- Blocks or frees the latch of a motor-driven padlock.
- Datum: its pivot axis, at the level of its underside; x points to the blocked post.
- Post: 3 x 3 mm, centred at x 8, with a flat foot of 2.4 x 3 mm, 4.2 above the datum. Freed, it drops 3.3 mm and must pass.
- Blocked, it presses down with up to 2.4 kN.
- Below lies a zinc seat, from x 4.2 outwards. The pivot's plastic bearing, bore 4 mm and 5 mm deep, must not carry this load.
- Drive: a motor axis at x -10.5 with a 3 mm crank pin at radius 3.6, reaching 2.7 above the datum. It turns about 140°, has no other stop, and a knock on the lock must not turn it.
- Greased, -30 to +60 °C; 50,000 a year.

Under load this is a packing piece: the post stands on its nose, and the nose on the zinc. On the post's foot 2.4 kN makes 2,400 / 7.2 = 330 MPa, so I take hardened sintered steel, pressed to shape with the slot and the journal. The nose is 3.4 mm wide and ends at 9.6 mm, and covers about 18 mm² of the seat, which sees some 130 MPa on average. The post stands 1.1 mm outside the middle of this patch and 1.6 mm from the nose's end, so the pressure rises toward the tip, to about 2 x 2,400 / (3 x 1.6 x 3.4) = 290 MPa. Die-cast zinc yields in compression at about 400 MPa when cool and somewhat less at +60 °C, so the seat holds, but with no great reserve.

The cam is 3.6 mm thick, which leaves 0.6 mm under the post, so the nose swings free.

Opposite, an arm holds a 3.2 mm slot for the crank pin, with 1.6 mm of metal round it. Radius 3.6 at 10.5 mm distance swings the cam by 2 x asin(3.6 / 10.5) = 40°, and the nose clears the post by over 1 mm. At both ends the crank stands square to the slot, so a knock pushes through the motor's axis. The slot's outer end stops the pin there.

The journal is 3.8 mm across, loose in its bore.

CAD program (FreeCAD, mm):

```python
"""Latch cam."""

from math import asin, cos, degrees, hypot, radians

import FreeCAD as App
import Part
from FreeCAD import Vector

POST = 3
CAM_X = -8
CAM_T = 3.6
JOURNAL_D = 4
JOURNAL_L = 5
REACH = 10.5
CRANK = 3.6
CRANK_PIN = 3
NOSE_W = 3.4
HALF_SWING = degrees(asin(CRANK / REACH))
FORK = 180 - HALF_SWING
THROW = REACH * cos(radians(HALF_SWING))

inner, outer = REACH - CRANK - 0.2, THROW - 0.08  # the slot's outer end stops the driver


def along_fork(start, end, width):
    r = width / 2
    outline = [
        Part.LineSegment(Vector(start, -r, 0), Vector(end, -r, 0)),
        Part.Arc(Vector(end, -r, 0), Vector(end + r, 0, 0), Vector(end, r, 0)),
        Part.LineSegment(Vector(end, r, 0), Vector(start, r, 0)),
        Part.Arc(Vector(start, r, 0), Vector(start - r, 0, 0), Vector(start, -r, 0)),
    ]
    wire = Part.Wire([curve.toShape() for curve in outline])
    solid = Part.Face(wire).extrude(Vector(0, 0, CAM_T))
    solid.rotate(Vector(0, 0, 0), Vector(0, 0, 1), FORK)
    return solid


def upright_edges(shape):
    return [e for e in shape.Edges if abs(e.tangentAt(e.FirstParameter).z) > 0.999]


nose_l = -CAM_X + POST / 2 + 0.1
nose = Part.makeBox(nose_l, NOSE_W, CAM_T, Vector(0, -NOSE_W / 2, 0))
nose = nose.makeFillet(
    0.8, [e for e in upright_edges(nose) if e.CenterOfMass.x > nose_l - 0.01]
)
fork = along_fork(0, outer, 6.4)
slot = along_fork(inner, outer, CRANK_PIN + 0.2)
journal = Part.makeCylinder(JOURNAL_D / 2 - 0.1, JOURNAL_L, Vector(0, 0, -JOURNAL_L))

cam = Part.makeCylinder(3.6, CAM_T).multiFuse([nose, fork]).removeSplitter()
corners = [
    e
    for e in upright_edges(cam)
    if abs(hypot(e.CenterOfMass.x, e.CenterOfMass.y) - 3.6) < 0.01
]
cam = cam.makeFillet(0.8, corners).cut(slot).fuse(journal).removeSplitter()

result = cam
Part.show(result)
```
